Needed: 20,000 covers a year for a small racing quadcopter, to shield its electronics and carry a tilting camera hood. Datum: centre of the frame's top face, nose to -y, z up, mm.

- Screws with 2.5 shoulders and 3.8 heads go in from above. At (±18.0, 0) the cover rests on 4.0 diameter spacers at z 9, with heads at z 10. The spacers must stay in the cover. At (0, 18.0) it rests at z 5, with the head at z 6.
- The hood is 17.6 wide and pivots along x at y -9.3, z 14.7, on M2 screws.
- Its 1.8 pegs, 4.4 from the pivot and plumb below it at 30° tilt, must stop at 10° and 50°.
- Electronics reach z 11.4 under the rear roof and need air.
- An aerial plug, 2.6 across, is fed in there. Its lead's 1.6 sleeve must be gripped.
- Propellers sweep 65 discs at (±37.1, ±37.1), z 11 to 16.
- Frequent crashes, 0 to 40 °C.

A cover that is hit often should bend and spring back, so it is PP, injection moulded with a 0.9 mm wall. The grade must be an impact copolymer, because PP homopolymer turns brittle near 0 °C.

The screws sit in 4.3 mm wells that clear their heads and end in 1 mm feet. Under the side feet, seats 0.08 mm smaller than the spacers hold them by a press fit.

Two cheeks carry the pivots. On each, a pair of ribs 4.8 mm apart stops the hood's peg: at 20° either way it moves 4.4 x sin 20° = 1.5 mm, plus its own 0.9 mm radius.

A 3.3 mm hole at the back passes the aerial's plug, and a notch in its edge, slightly narrower than the sleeve, grips the lead.

Windows let air through. Most are cut along the mould's pull. Only the pivots and the rear windows need slides. The plan is hollowed at the corners, towards the propellers.

The model, in build123d:

```python
"""Canopy."""

import math
from functools import cache
from build123d import *

STACK_PITCH = 25.5  # whoop board pattern, M2, turned 45 degrees
STACK_R = STACK_PITCH / math.sqrt(2)
STACK_XY = [(-STACK_R, 0), (STACK_R, 0), (0, STACK_R), (0, -STACK_R)]  # the sides, tail, nose
M2_CLEAR = 2.2
LEAD_IN = 0.3
BOARD_T = 1
BOARD_Z = 2.8
BOARD_TOP = BOARD_Z + BOARD_T
SHOULDER_CLEAR = 2.7
GROMMET_LIP = 1.2
GROMMET_H = BOARD_TOP + GROMMET_LIP
SPACER_D, SPACER_H, SPACER_SEAT = 4, 4, 1  # its upper end is pressed into the canopy's foot
PRESS = 0.08  # a seat in the canopy is this much under its spacer or sleeve
WALL, FOOT_T, DRAFT = 0.9, 1, 1.5
SIDE_FOOT_Z, REAR_FOOT_Z = GROMMET_H + SPACER_H, GROMMET_H
PIVOT_Y, PIVOT_Z = -9.3, 14.7
RIM_Z, RIM_FALL = 5.9, 8  # the rim lies in a plane that falls toward the tail
RIM_ARCH = [(10.4, 0), (17.4, 1.7), (18.7, 1.6), (20, 0)]  # x and rise of the arch in each wing's skirt
WING_ROWS = [(4, (-9.8, 19.4), (5.2, 18.3)), (9, (-6.6, 16.9), (4.2, 15.9)), (14, (-3.7, 14.5), (2.9, 13.6)), (19, (-2.2, 12.3), (2, 11.4)), (24, (-2.4, 10.2), (2, 9.5))]
WING_BACK_FALL, WING_BACK_Y, WING_BLEND = 20, 18, 3
WING_TIP_X, WING_TIP_SWEEP, FRONT_Y, TAIL_Y, EDGE_R = 22.7, 7, -12.2, 25.6, 0.7
SPINE_ROWS = [(-4, 23.9, 6.2, 12.6), (0.5, 22.4, 6.55, 15.1), (13.4, 17.9, 5.9, 10.6), (15.4, 16.7, 5.7, 9.7), (26.6, 6.5, 4.4, 5.9)]
REAR_ARC, REAR_ARC_R, REAR_FACET_Z, REAR_FACET_LEAN = (27, 26.9), 22.3, 8.2, 32
FRONT_ARC, FRONT_ARC_R = (20.5, -17.3), 12
CHEEK_X, CHEEK_T, CHEEK_DRAFT, SPOT_FACE = 8.8, 1, 0.6, 0.15
OPENING = [(CHEEK_X + 0.2, -24), (CHEEK_X + 0.2, 1.6, 2), (7.9, 4.7, 0.5), (5.4, 4.7, 0.6), (3.6, 2.6, 3), (0, 1, 3)]
STOP_TOP = 12.4  # the tops of the tilt stop's ribs, where the mould parts between the cheeks
CHEEK_BACK = [(-5.6, 17.1, 1), (-5.9, STOP_TOP), (-6, 5)]  # above the ribs it leans with the mould's shut-off
CHEEK = [(-13, 5), (-13.1, 13.2, 3), (-11.4, 17.1, 2), *CHEEK_BACK]
WELL_D, WELL_WALL, TAIL_CHANNEL_W = 4.3, 0.8, 2.8
AERIAL_CUP_Y, AERIAL_CUP_Z, AERIAL_HOLE_Y, AERIAL_HOLE_D = 14, 14.4, 13.1, 3.3  # the hole passes the U.FL plug
AERIAL_HEADING = 62
AERIAL_NOTCH_L = 2.65
TAIL_LEDGES, LEDGE_W, LEDGE_STEP = (4.9, 3.6), 8, 0.25  # heights of the two steps on the tail's face
EYE = [(1.1, 5.3, 1.1), (4.7, 5.3, 1.6), (4.4, 12.9, 0.5), (1.1, 8.9, 1.6)]
TAIL_SLOT = [(3.25, 15.4), (4.7, 15.4), (3.7, 24.4), (2.4, 24.4), (3.25, 19.8)]
FRONT_WINDOWS = [[(21, -4), (19.4, -2.6), (15.8, -2.9), (16.6, -4.6)], [(15.6, -4.8), (14.2, -3.4), (11, -5.5), (12.6, -6.6)]]
REAR_WINDOWS = [[(21.4, 8.7), (18, 8.7), (17.8, 10.1), (20.4, 10.1)], [(16.6, 8.9), (10.7, 8.9), (9.6, 11.7), (14.9, 11.3)], [(9.8, 8.9), (8.2, 8.9), (7.8, 11.2, 0.3), (8.7, 11.6, 0.3)]]  # (x, z)
WINDOW_R = 0.55
ROOF_RIB_W, ROOF_RIB = 0.7, [(2, 21.4), (5, 18.2), (11.3, 15.1), (11.3, 21.4)]  # (y, z), under the bar between the eyes
TILT_RANGE = (10, 50)
PEG_D, PEG_R, STOP_RIB = 1.8, 4.4, (0.62, 0.9, STOP_TOP)  # tilt stop: a peg between two ribs (proud, wide, top)
AERIAL_ROOT_D = 1.6


def slope(angle):
    return math.tan(math.radians(angle))


def both_sides(half):
    """A whole outline from its half on +x."""
    return [*half, *((-x, *rest) for x, *rest in reversed(half) if x)]


def outline(corners, r=0):
    """A sketch through corners (x, y), each rounded by its own third number or by r."""
    turning = sum(a[0] * b[1] - b[0] * a[1] for a, b in zip(corners, [*corners[1:], corners[0]]))
    corners = [(x, y, own[0] if own else r) for x, y, *own in (corners if turning > 0 else corners[::-1])]
    with BuildSketch() as shape:
        Polygon(*(c[:2] for c in corners), align=None)
        for radius in sorted({c[2] for c in corners} - {0}):
            these = [Vector(x, y) for x, y, own in corners if own == radius]
            fillet([v for v in shape.vertices() if any((Vector(v) - p).length < 1e-4 for p in these)], radius)
    return shape.sketch


def disc(d, at=(0, 0)):
    with BuildSketch() as shape:
        with Locations(at):
            Circle(d / 2)
    return shape.sketch


def pair(shape):
    """A shape on +x and its mirror image."""
    return [shape, shape.mirror(Plane.YZ)]


def turned(profile, centre=(0, 0)):
    """A solid of revolution about an upright axis, from corners (r, z)."""
    with BuildPart() as solid:
        with BuildSketch(Plane(origin=(*centre, 0), x_dir=(1, 0, 0), z_dir=(0, -1, 0))):
            add(outline(profile))
        revolve(axis=Axis((*centre, 0), (0, 0, 1)))
    return solid.part


def cone(centre, r, at, lean, low, high):
    """An upright cone of radius r at the height `at`, which widens upward by the angle `lean`."""
    return turned([(0, low), *((r + (z - at) * slope(lean), z) for z in (low, high)), (0, high)], centre)


def prism(sketch, plane, start, end):
    with BuildPart() as solid:
        with BuildSketch(plane.offset(start)):
            add(sketch)
        extrude(amount=end - start)
    return solid.part


def creases(solid):
    """The sharp edges of a solid, each with its middle and whether it is an outside edge."""
    bounds = [(face, face.edges()) for face in solid.faces()]
    for edge in solid.edges():
        middle, faces = edge.position_at(0.5), [face for face, edges in bounds if any(edge.is_same(e) for e in edges)]
        if len(faces) == 2:
            a, b = (f.normal_at(middle) for f in faces)
            if a.get_angle(b) > 15:
                yield edge, middle, not solid.is_inside(middle + (a - b).normalized() * 0.05)


def wing(inset):
    drop = 1.12 * inset  # the wall, seen in the sections of a sloping wing
    with BuildPart() as body:
        for x, (crest_y, crest_z), (ridge_y, ridge_z) in WING_ROWS:
            crest, ridge = (crest_y + 0.35 * drop, crest_z - 1.05 * drop), (ridge_y - 0.25 * drop, ridge_z - drop)
            toe, heel = (crest[0] - 9, crest[1] - 9), (WING_BACK_Y, ridge[1] - (WING_BACK_Y - ridge[0]) * slope(WING_BACK_FALL))
            with BuildSketch(Plane.YZ.offset(x)):
                add(outline([(toe[0], -4), (WING_BACK_Y, -4), heel, (*ridge, 7 - drop), (*crest, 2 - drop), toe]))
        loft()
        add(cone(REAR_ARC, REAR_ARC_R + inset / math.cos(math.radians(REAR_FACET_LEAN)), REAR_FACET_Z, REAR_FACET_LEAN, -5, 24), mode=Mode.SUBTRACT)
    return body.part


@cache
def canopy_form(inset=0):
    """The canopy as one solid: a spine and two wings, trimmed in plan. With an inset, the room inside it."""
    with BuildPart() as form:
        for (y, roof_z, roof_x, foot_x), steep in zip(SPINE_ROWS, (1.06, 1.06, 1.08, 1.32, 1.36)):
            with BuildSketch(Plane.XZ.offset(-y)):
                add(outline(both_sides([(foot_x - 1.1 * inset, 0), (roof_x - 0.75 * inset, roof_z - steep * inset, 1.3 - inset)])))
        loft(ruled=True)
        add(pair(wing(inset)))
        if not inset:
            fillet([e for e, p, outer in creases(form.part) if not outer and p.Y > SPINE_ROWS[0][0] + 0.1 and p.Z > 0.5], WING_BLEND)
        for z in (1 - inset, 24):
            lean = inset + (z - REAR_FACET_Z) * slope(DRAFT)
            with BuildSketch(Plane.XY.offset(z)):
                add(outline(both_sides([(WING_TIP_X - lean + y * slope(WING_TIP_SWEEP), y) for y in (FRONT_Y - inset, TAIL_Y - lean)])))
        loft(mode=Mode.INTERSECT)
        for centre, r in ((REAR_ARC, REAR_ARC_R), (FRONT_ARC, FRONT_ARC_R)):
            add(pair(cone(centre, r + inset, REAR_FACET_Z, DRAFT, -5, 25)), mode=Mode.SUBTRACT)
        if not inset:
            fillet([e for e, p, outer in creases(form.part) if outer and abs(p.X) > CHEEK_X + CHEEK_T and p.Z > 3], EDGE_R)
    return form.part


def under_rim():
    """All that lies below the canopy's rim."""
    reach = 2 * TAIL_Y
    with BuildPart() as below:
        with BuildSketch(Plane.XZ.offset(reach).shift_origin((0, -reach, RIM_Z + reach * slope(RIM_FALL)))):
            add(outline(both_sides([*((x, rise, 1.5) for x, rise in RIM_ARCH), (reach, 0), (reach, -reach)])))
        extrude(amount=2 * reach, dir=(0, 1, -slope(RIM_FALL)))
    return below.part


def well(centre, foot_z, grow=0):
    """A screw well above its foot; grown by its wall, the boss round it."""
    floor = foot_z + (0 if grow else FOOT_T)
    return cone(centre, WELL_D / 2 + grow, foot_z + FOOT_T, 1, floor, 25)


def side_wells(grow=0):
    """The wells in the wings; their bosses reach down round the spacers."""
    return pair(well(STACK_XY[1], SIDE_FOOT_Z - (SPACER_SEAT if grow else 0), grow))


def trough(width, y0, y1, floor):
    """A drafted groove along the spine."""
    return prism(outline(both_sides([(width / 2, floor), (width / 2 + (25 - floor) * slope(1), 25)])), Plane.XZ, -y1, -y0)


def aerial_hole():
    """The hole in the cup's floor: +x runs along its notch."""
    return Pos(0, AERIAL_HOLE_Y) * Rot(0, 0, AERIAL_HEADING)


def rear_hollow(grow=0):
    """The tail's screw well, the channel behind it, and the cup and hole that the aerial leaves by."""
    cup_z = AERIAL_CUP_Z - (WALL if grow else 0)
    with BuildPart() as hollow:
        add(well(STACK_XY[2], REAR_FOOT_Z, grow))
        add(trough(TAIL_CHANNEL_W + 2 * grow, STACK_R, TAIL_Y + 2, REAR_FOOT_Z + (0 if grow else FOOT_T)))
        add(cone((0, AERIAL_CUP_Y), WELL_D / 2 + grow, AERIAL_CUP_Z, 1, cup_z, 25))
        add(trough(WELL_D + 2 * grow - 0.1, AERIAL_CUP_Y, STACK_R, cup_z))
        if not grow:
            with BuildSketch(Plane.XY.offset(cup_z - WALL)):
                with Locations(aerial_hole()):
                    Circle(AERIAL_HOLE_D / 2)
                    with Locations((AERIAL_NOTCH_L / 2, 0)):
                        SlotOverall(AERIAL_NOTCH_L, AERIAL_ROOT_D - PRESS)
            extrude(amount=PIVOT_Z)
    return hollow.part


def rear_windows():
    """Cut from the tail, through the facet behind each wing only."""
    depth = cone(REAR_ARC, REAR_ARC_R + 1.5 * WALL, REAR_FACET_Z, REAR_FACET_LEAN, 0, 24)
    return [side for w in REAR_WINDOWS for side in pair(prism(outline(w, WINDOW_R), Plane.XZ, -TAIL_Y, 0) & depth)]


def top_windows():
    """Cut along the pull: the hood's opening, the eyes, the tail slots and the wings' front windows."""
    cuts = [prism(outline(both_sides(OPENING)), Plane.XY, 0, 25)]
    for corners, r in ((EYE, 0.8), (TAIL_SLOT, 0.4), *((w, WINDOW_R) for w in FRONT_WINDOWS)):
        cuts += pair(prism(outline(corners, r), Plane.XY, 0, 25))
    return cuts


def stop_gap():
    """Half the room between the two ribs that the hood's peg swings against."""
    return PEG_R * math.sin(math.radians((TILT_RANGE[1] - TILT_RANGE[0]) / 2)) + PEG_D / 2


def cheek():
    """The plate that carries a pivot, with the two ribs of the tilt stop; its inner face is drafted both ways from their tops."""
    proud, wide, top = STOP_RIB
    foot, crown, lean = CHEEK[0][1], CHEEK[2][1] + 1, slope(CHEEK_DRAFT)
    inner = [(CHEEK_X + (abs(z - top) - (PIVOT_Z - top)) * lean, z) for z in (foot, top, crown)]
    outer = [(CHEEK_X + CHEEK_T + SPOT_FACE + (z - PIVOT_Z) * lean, z) for z in (crown, foot)]
    with BuildPart() as plate:
        with BuildSketch(Plane.YZ):
            add(outline(CHEEK))
        extrude(amount=2 * CHEEK_X)
        with BuildSketch(Plane.XZ):
            add(outline([*inner, *outer]))
        extrude(amount=2 * CHEEK_X, mode=Mode.INTERSECT)
        for side in (-1, 1):
            with BuildSketch(Plane.XY.offset(top)):
                with Locations((CHEEK_X, PIVOT_Y + side * (stop_gap() + wide / 2))):
                    Rectangle(2 * proud, wide)
            extrude(amount=foot - top, taper=CHEEK_DRAFT)
        add(under_rim(), mode=Mode.SUBTRACT)
    return plate.part


def pivot_cuts(reach=14):
    """The pivot's hole, and the scoop for its screw's head."""
    axis = (PIVOT_Y, PIVOT_Z)
    return [prism(disc(M2_CLEAR, axis), Plane.YZ, CHEEK_X - 0.4, reach), prism(disc(WELL_D, axis), Plane.YZ, CHEEK_X + CHEEK_T, reach)]


def roof_rib():
    with BuildPart() as rib:
        with BuildSketch(Plane.YZ):
            add(outline(ROOF_RIB))
        extrude(amount=ROOF_RIB_W, both=True)
        add(trough(ROOF_RIB_W, 0, TAIL_Y, min(z for _, z in ROOF_RIB) - 1), mode=Mode.INTERSECT)  # its draft
    return rib.part


@cache
def canopy_room():
    """The room under the canopy, less the bosses and the rib that hang into it."""
    with BuildPart() as room:
        add(canopy_form(WALL))
        add([*side_wells(WELL_WALL), rear_hollow(WELL_WALL), roof_rib()], mode=Mode.SUBTRACT)
    return room.part


@cache
def make_canopy():
    with BuildPart() as canopy:
        add(canopy_form())
        for k, top in enumerate(TAIL_LEDGES, 1):
            with BuildSketch(Plane.XY.offset(top)):
                with Locations((0, TAIL_Y + k * LEDGE_STEP)):
                    Rectangle(LEDGE_W, WALL, align=(Align.CENTER, Align.MAX))
            extrude(amount=-top, taper=-DRAFT)
        add(under_rim(), mode=Mode.SUBTRACT)
        add(canopy_room(), mode=Mode.SUBTRACT)
        add([*side_wells(), rear_hollow()], mode=Mode.SUBTRACT)
        add(top_windows(), mode=Mode.SUBTRACT)
        add(rear_windows(), mode=Mode.SUBTRACT)
        add(pair(cheek()))
        for cut in pivot_cuts():
            add(pair(cut), mode=Mode.SUBTRACT)
        with Locations(*STACK_XY[:3]):
            Cylinder(SHOULDER_CLEAR / 2, 2 * PIVOT_Z, mode=Mode.SUBTRACT)
        seat = (SPACER_D - PRESS) / 2
        mouth = SIDE_FOOT_Z - SPACER_SEAT
        add(pair(turned([(0, mouth), (seat + LEAD_IN / 2, mouth), (seat, mouth + LEAD_IN), (seat, SIDE_FOOT_Z), (0, SIDE_FOOT_Z)], STACK_XY[1])), mode=Mode.SUBTRACT)
    return canopy.part


result = make_canopy()
```
